We need the ring that closes the front of a geared actuator and holds its output seal. Take the steel housing's front face as zero, inward positive.

- The housing bore is 105.5 mm from 2.7 to 14 deep, with a lead-in ahead of it. A static seal must work in that bore.
- The output hub, 75 mm across, turns through the ring at up to 30 rpm. Its front face is at -9. A shoulder of 84 mm on it starts at 10.
- The rotary seal is 75 × 90 × 8 and sits from 0.5 to 8.5.
- The machine's 110 H7 bore slides over the outside of ring and housing. The housing measures 109.92 mm at its face and widens evenly to 109.99 at 16 deep.
- Two notches in the housing face, 10 wide and 1.5 deep, take a lever for changing the seal.

Stay between -4 and 12. There is no working load, but the ring must stay put from -20 °C to about 80 °C, outdoors, at IP65. Quantity: 300 a year.

The ring has to hold by itself and still come off, so I press it in: 105.54 mm in the 105.5 bore. That swells the housing's 2.2 mm wall by about 0.04 mm. At the inner end of the pressed band, 7.7 deep, the housing grows from 109.95 to about 109.99 mm and still enters the machine's 110 bore. It is 42CrMo4 because the housing is steel. An aluminium ring would shrink about 0.05 mm more than the housing between 20 and -20 °C and lose the fit.

It is turned from tube, with spigot and seal seat in one chucking so that the seal runs true, and the spigot is then ground. Behind the pressed band lies a groove for a 1.5 mm O-ring.

The front wall is 2.5 mm thick and leaves 0.3 mm round the hub, which keeps coarse dirt and water jets off the lip. A rim of 109.92 mm rests on the housing's face. It stops the pressing, gives the lever an edge, and passes into the machine's 110 bore, helped by a 1.5 mm chamfer. Black zinc protects it outdoors.

The model, in CadQuery:

```python
"""Seal carrier.

Names in Z_ are stations, measured inward from the hub's front face; the housing's face is at 9.
The model's own zero is the ring's front face, 2 in front of the housing's face.
Of the grooves listed, only "seal carrier" is in this ring; the others, and the stations they need, belong to other pieces.
"""

import cadquery as cq

EDGE = 0.5  # chamfer and lead-in
SLIP = 0.04
HUB_D = 75
PILOT_D, Z_BOSS, BOSS_CHAMFER = 110, 7, 1.5
OUTPUT_SEAL, Z_OUTPUT_SEAL = (HUB_D, 90, 8), 9.5  # DIN 3760
HUB_GAP = 0.3  # between hub and front face; the seal lies behind it
Z_HOUSING = 9  # the front face is a ring of its own, so that bearing and seal go in
SEAL_CARRIER_D, SEAL_CARRIER_GRIP, Z_SEAL_CARRIER_END = 105.5, 0.04, 20
NOSE_D = PILOT_D - 0.08
Z_WINDOW_1_END = 101
CAGE_1_WALLS = (7, 5)
THRUST_T = 2
THRUST_PLAY = 0.2
Z_CAGE_1_END = Z_WINDOW_1_END + CAGE_1_WALLS[1]
Z_PLATE_BOSS = Z_CAGE_1_END + THRUST_T + THRUST_PLAY
Z_HOUSING_END, Z_FRONT_PLATE, Z_SLEEVE, Z_SLEEVE_END, Z_REAR_PLATE_END, Z_LID = 79, 112, 119, 148, 157, 186  # faces that seat
GROOVE_W = 2
GROOVE_DEPTH = 1.2
GROOVE_LAND = 1.3


def groove(bore, z, play=SLIP):
    """O-ring groove, from z on, in the spigot that goes into this bore."""
    d, root = bore - play, bore - 2 * GROOVE_DEPTH
    return [(d, z), (root, z), (root, z + GROOVE_W), (d, z + GROOVE_W)]


Z_GROOVES = {
    "seal carrier": Z_SEAL_CARRIER_END - GROOVE_LAND - GROOVE_W,
    "housing": Z_HOUSING_END - GROOVE_LAND - GROOVE_W,
    "plate boss": Z_PLATE_BOSS + 1,
    "front plate": Z_FRONT_PLATE + GROOVE_LAND,
    "sleeve front": Z_SLEEVE + GROOVE_LAND,
    "sleeve rear": Z_SLEEVE_END - GROOVE_LAND - GROOVE_W,
    "rear plate": Z_REAR_PLATE_END - GROOVE_LAND - GROOVE_W,
    "lid": Z_LID + GROOVE_LAND,
}
SEAL_CARRIER_OUTSIDE = [
    (NOSE_D, Z_BOSS), (NOSE_D, Z_HOUSING), *[(SEAL_CARRIER_D + SEAL_CARRIER_GRIP, z) for z in (Z_HOUSING, Z_GROOVES["seal carrier"])],
    *groove(SEAL_CARRIER_D, Z_GROOVES["seal carrier"])[1:], (SEAL_CARRIER_D - SLIP, Z_SEAL_CARRIER_END),
]
SEAL_CARRIER_INSIDE = [
    (HUB_D + 2 * HUB_GAP, Z_BOSS), (HUB_D + 2 * HUB_GAP, Z_OUTPUT_SEAL), (OUTPUT_SEAL[1], Z_OUTPUT_SEAL), (OUTPUT_SEAL[1], Z_SEAL_CARRIER_END),
]


def half_section(outline, origin=0):
    """The half section of a turned piece whose own zero lies at the station origin."""
    return cq.Workplane("XZ").polyline([(d / 2, z - origin) for d, z in outline]).close()


ring = (
    half_section(SEAL_CARRIER_OUTSIDE + SEAL_CARRIER_INSIDE[::-1], Z_BOSS)
    .revolve(360, (0, 0), (0, 1))
    .faces("<Z").edges(cq.selectors.RadiusNthSelector(-1)).chamfer(BOSS_CHAMFER)
    .faces(">Z").edges().chamfer(EDGE)
)

result = ring
```
